- Where a crossbeam meets a crawler's side frame, this part is the frame's half of the joint. The joint must come apart in a yard and go back in the same place.
- It sits on the frame's 10 mm inner wall, which can't be reached from behind once built. The wall has a 22 mm hole behind each bolt and dowel, with room for the bolts' tips, the tap and the reamer.
- Datum: the crossbeam's middle, and z from the ground. The mating flange is 18 mm thick, with clearance holes for M20 at ±96, z 230, 277.5 and 325, and for 16 mm dowels at ±50, z 220.
- The M20 x 45 bolts come from the flange's side, over 3 mm washers.
- Worst load: 31 kN upward from the track, 138 mm outboard of the joint face, so 4.3 kN m.
- Three joints a side must lie in one plane.
- Wet and dirty; 1,200 a year.

Nobody can hold a nut behind the wall, so the threads belong in this plate. A bolt has 45 - 3 - 18 = 24 mm left for it; the finished plate is 23 thick and uses its full depth, 1.15 diameters.

The moment pulls hardest on the two lowest bolts. Taken about the plate's upper edge, it puts 4.3 kN m x 120 / 40,560 mm² = 13 kN on each, small for a tightened M20.

It is laser-cut from S355 with facing stock and welded to the wall. Welding distorts the frame, so the three seats are then milled in one plane, tapped M20 and reamed for the dowels.

The plate is 240 x 145 mm with 15 mm corners. A 130 x 85 window leaves a contact frame round the bolts, less face to mill and an inner edge to weld. Seven millimetres of steel remain on each side of a dowel hole, above and below.

CAD program (CadQuery, mm):

```python
"""Beam seat. Here y is up, from the crossbeam's middle, 330 above the ground; z runs from the wall to the joint face."""

import cadquery as cq

CROSS_Z = 330
SEAT_W = 240
SEAT_T = 23
SEAT_Z = (205, 350)
SEAT_WINDOW = (130, 85, 20)
DOWEL = (16, 40)
DOWELS = [(-50, 220), (50, 220)]
FLANGE_BOLTS = [(x, z) for x in (-96, 96) for z in (230, 277.5, 325)]

middle = (0, sum(SEAT_Z) / 2 - CROSS_Z, 0)
window = (
    cq.Workplane("XY", origin=middle)
    .rect(SEAT_WINDOW[0], SEAT_WINDOW[1])
    .extrude(SEAT_T)
    .edges("|Z")
    .fillet(SEAT_WINDOW[2])
)

seat = (
    cq.Workplane("XY", origin=middle)
    .rect(SEAT_W, SEAT_Z[1] - SEAT_Z[0])
    .extrude(SEAT_T)
    .edges("|Z")
    .fillet(15)
    .cut(window)
    .faces(">Z")
    .workplane(origin=(0, -CROSS_Z, 0))
    .pushPoints(FLANGE_BOLTS)
    .hole(20)  # M20
    .faces(">Z")
    .workplane(origin=(0, -CROSS_Z, 0))
    .pushPoints(DOWELS)
    .hole(DOWEL[0])
)

result = seat
```
